Each bearing of a robot finger's joint sits in an ear 11 mm wide and must be pushed inward from outside, so that the joint has no end play. The bearing is 9 mm across. Its fixed outer ring begins at 7.5 mm diameter, its turning inner ring ends at 5.2 mm, and it stands 0.03 mm proud of the ear. The ear has M1.6 threads 6 mm to each side of the bearing's centre and a free end 7.5 mm from it. The part holds a preload of about 23 N, and a knock pushes on it with 55 N. Ninety are needed a year.

A flat spring does this with one piece. The proud bearing pushes plate and ear outward by a few hundredths when the two screws are tightened, and that gives the preload.

It is 0.6 mm thick. Taken as a beam resting on its screws, 55 N on the outer ring gives 93 N mm at the middle, where the eye leaves 5.2 mm of width: about 300 MPa. Soft stainless sheet would have no margin, so I use hard 301 strip.

The 5.8 mm eye clears the turning inner ring by 0.3 mm all round, while the plate still covers the whole face of the outer ring. The outline is 15 x 11 mm with 5 mm corners and stays within the ear's width and free end. Two 1.8 mm holes take the screws. Laser cutting suits ninety flat pieces; they are deburred and blackened.

The part in build123d (millimetres):

```python
"""Thrust plate."""

from build123d import *

CLEAR = {1.6: 1.8, 2: 2.2, 2.5: 2.9, 3: 3.4, 4: 4.5}
EAR_W = 11
EAR_NOSE = 7.5
EAR_R = 5
THRUST_T, PLATE_EYE, PLATE_SCREWS = 0.6, 5.8, 6  # a plain plate over each bearing locates the joint both ways: 55 N sideways shifts its turning part by 0.04
PLATE_HOLES = [(s * PLATE_SCREWS, 0) for s in (-1, 1)]

with BuildPart() as part:
    with BuildSketch():
        RectangleRounded(2 * EAR_NOSE, EAR_W, EAR_R)
        Circle(PLATE_EYE / 2, mode=Mode.SUBTRACT)
        with Locations(*PLATE_HOLES):
            Circle(CLEAR[1.6] / 2, mode=Mode.SUBTRACT)
    extrude(amount=THRUST_T)

result = part.part
```
